Behind the doors of a card theatre, this plate works as the hidden jaw of a turning latch. It turns with the pivot inside the front panel's window, close to the story cards.

Sizes are in mm from the pivot's axis, with the plate hanging locked:

- The pivot's end face, 24.8 across, bears on the plate's front. Two 4 mm countersunk screws with 8 mm heads pass through from behind at (±6, −6), pulling 550 N each.
- The doors' inner corners start 28 below the axis. Reach at least 45 past them.
- The window's top edge is 65 above the axis and must stop the plate between 110° and 130° of turn.
- The card slot begins 10.3 behind the pivot's end face. Stay out of it at rest, screw heads included.
- When the latch is tugged, the doors press 198 N backward on the plate's lower end.

Yearly need: 300.

Strength wants a thick plate and the card slot wants a thin one. Birch plywood of 9 mm leaves 1.3 mm before the slot.

The plate is 42 mm wide and 96 mm long and reaches 81 mm below the axis, 53 mm past the door corners. Its front edges have a 2 mm chamfer that leads the doors in, so the load acts 79 mm down, or 73 mm below the screws. There 198 × 73 = 14,450 N mm meets a net section modulus of about 400 mm³: 36 MPa. I expect this plywood to break near 60 MPa with its face grain lengthwise, so that is how it is cut. A pull test should confirm it.

At 126° of turn a lower corner has risen to 65 mm above the axis and meets the window's edge.

The outline is routed. The screw holes, 4.5 mm with 8.5 mm countersinks, are drilled in a jig and keep the heads below the surface.

CAD program (CadQuery, mm):

```python
"""Inner plate."""

import cadquery as cq

PLY = 9  # frames, leaves and inner latch plate
LATCH_W, LATCH_L = 42, 96
LATCH_LEAD = 2  # chamfer toward the leaves, which leads the doors in between the plates
PIVOT_FROM_END = 15
LATCH_SCREWS = [(-6, -6), (6, -6)]  # from the pivot's axis; they also key the plates in line
SCREW_HOLE = 4.5
SCREW_SINK = 8.5


def plate_blank(thickness):
    """A latch plate with the side that faces the leaves up."""
    return (
        cq.Workplane("XY")
        .center(0, PIVOT_FROM_END - LATCH_L / 2)
        .rect(LATCH_W, LATCH_L)
        .extrude(thickness)
        .faces(">Z")
        .edges()
        .chamfer(LATCH_LEAD)
    )


result = (
    plate_blank(PLY)
    .faces("<Z")
    .workplane(origin=(0, 0, 0))
    .pushPoints([(x, -y) for x, y in LATCH_SCREWS])  # y is flipped seen from below
    .cskHole(SCREW_HOLE, SCREW_SINK, 90)
)
```
